A jet nozzle on an underwater vehicle is aimed by a small stepper. I need the large gear that carries the nozzle's housing and turns with it, up to half a turn each way at 90 degrees a second.

It runs on a fixed acetal spigot, 39.86 mm in diameter, between a base and a retaining ring of 48 mm diameter that stand 8.5 mm apart. The stepper's titanium pinion has 17 teeth of module 1, at 42.5 mm from the spigot's axis, and the ratio is 4 to 1. The housing sits on top, held by three M3 screws on a 58 mm circle that reach 7 mm down. A sensor in the base, at radius 27, needs to see a magnet of 4 × 2.5 mm once a turn.

The most torque at the gear is 2.7 N m. There is no grease, only seawater, from the surface to 600 bar. Four a year.

Acetal runs in water without grease, and it shrinks under cold and pressure just as the acetal spigot does, so the 0.14 mm of play in the 40 mm bore stays nearly constant.

Four to one on 17 teeth makes 68, with a pitch diameter of 68 mm. The face is 8 mm wide, which leaves 0.5 mm of float between base and ring. At full torque a tooth carries 2.7 / 0.034 = 80 N, or about 24 MPa at its root, which acetal bears. The teeth are cut 0.15 mm thin for backlash.

The blank is turned and bored in one chucking, so teeth and bore share an axis, then hobbed with a standard module 1 hob. Three M3 threads go right through. The magnet presses into a 3.9 mm pocket, 2.5 mm deep, in the lower face; the base, close below, keeps it from dropping out.

The model, in build123d:

```python
"""Swivel gear."""

import math
from collections import namedtuple
from functools import cache
from build123d import *

JET_SPIGOT_D = 40
MODULE = 1
GEAR_TEETH = 68
GEAR_W = 8
BACKLASH = 0.15
VOLUTE_PCD = 58
MAGNET_SEAT = 3.9
HOME_R = 27
HOME_ANGLE = 60
METRIC = {3: (0.5, 3.4, 5.5, 2.5, 5.7, 2), 4: (0.7, 4.5, 7, 3, 7.6, 2.5), 5: (0.8, 5.5, 8.5, 4, 9.5, 3), 6: (1, 6.6, 10, 5, 10.5, 4), 8: (1.25, 9, 13, 6, 14, 5)}
Z = Vector(0, 0, 1)
SIDES = (1, -1)


def polar(r, angle):
    return r * math.cos(math.radians(angle)), r * math.sin(math.radians(angle))


def ring(count, pcd, start=0):
    return [polar(pcd / 2, start + 360 * k / count) for k in range(count)]


def spot(point, normal=Z):
    """A place on a face; its z points out of the face."""
    return Location(Plane(Vector(point), z_dir=normal))


def spots(points, z, way=1):
    return [spot((x, y, z), Z * way) for x, y in points]


def section(points, edge=0.0):
    """Half section (radius, z) of a round piece; its square outer corners are broken by edge."""
    points, out = [Vector(p) for p in points], []
    sense = sum(a.cross(b).Z for a, b in zip(points, points[1:] + points[:1]))
    for a, b, c in zip(points[-1:] + points, points, points[1:] + points[:1]):
        u, v = (b - a).normalized(), (c - b).normalized()
        out += [b - u * edge, b + v * edge] if edge and b.X > 0 and u.cross(v).Z * math.copysign(1, sense) > 0.9 else [b]
    return Plane.XZ * Face(Wire.make_polygon(out))


def toothed(teeth):
    """Outline of an involute spur gear, 20 degrees, with a tooth on +x."""
    pitch = MODULE * teeth / 2
    base, tip, root = pitch * math.cos(math.radians(20)), pitch + MODULE, pitch - 1.25 * MODULE
    involute = lambda r: math.degrees(math.tan(a := math.acos(min(base / r, 1))) - a)
    half = lambda r: 90 / teeth - math.degrees(BACKLASH / 2 / pitch) + involute(pitch) - involute(r)
    low, edges = max(base, root), []
    for middle in (360 * k / teeth for k in range(teeth)):
        for side in SIDES:
            edges.append(Edge.make_three_point_arc(*(polar(r, middle + side * half(r)) for r in (low, (low + tip) / 2, tip))))
            if root < low:
                edges.append(Edge.make_line(polar(root, middle + side * half(low)), polar(low, middle + side * half(low))))
        edges.append(Edge.make_line(polar(tip, middle - half(tip)), polar(tip, middle + half(tip))))
        edges.append(Edge.make_line(polar(root, middle + half(low)), polar(root, middle + 360 / teeth - half(low))))
    return Face(Wire(edges))


Drilled = namedtuple("Drilled", "at d depth blind kind sink pitch", defaults=[False, "plain", 0, 0])


def tapped(places, m, depth, blind=False, pitch=0):
    return [Drilled(at, m, depth, blind, "tapped", 0, pitch or METRIC[m][0]) for at in places]


def plain(places, d, depth, blind=False, kind="plain"):
    return [Drilled(at, d, depth, blind, kind) for at in places]


def drill(holes, curved=False):
    """Cuts the holes from the piece that is being built; in a doubly curved skin they are spline faces like it."""
    tools = []
    for hole in holes:
        r, bottom = hole.d / 2, hole.depth + (0 if hole.blind else 1)
        points = [(0, 1), (hole.sink / 2 + 1, 1), (r, r - hole.sink / 2)] if hole.sink else [(0, 1), (r, 1)]
        points.append((r, -bottom))
        if hole.blind and hole.kind == "tapped":
            points += [(r := r - hole.pitch / 2, -bottom), (r, -(bottom := bottom + 3 * hole.pitch))]
        points.append((0, -bottom - 0.6 * r * hole.blind))
        tools.append(hole.at * Solid.revolve(section(points), 360, Axis.Z))
    add([tool.transform_geometry(Matrix()) for tool in tools] if curved else tools, mode=Mode.SUBTRACT)


GEAR_MAGNET = spot((*polar(HOME_R, HOME_ANGLE - 45), 0), -Z)
VOLUTE_SCREWS = ring(3, VOLUTE_PCD, 90)


def gear_holes():
    return tapped(spots(VOLUTE_SCREWS, GEAR_W), 3, GEAR_W) + plain([GEAR_MAGNET], MAGNET_SEAT, 2.5, True)


@cache
def make_swivel_gear():
    bore = JET_SPIGOT_D / 2
    with BuildPart() as gear:
        extrude(toothed(GEAR_TEETH), GEAR_W, dir=Z)
        revolve(section([(0, 0), (bore + 0.5, 0), (bore, 0.5), (bore, GEAR_W - 0.5), (bore + 0.5, GEAR_W), (0, GEAR_W)]), Axis.Z, mode=Mode.SUBTRACT)
        drill(gear_holes())
    return gear.part


result = make_swivel_gear()
```
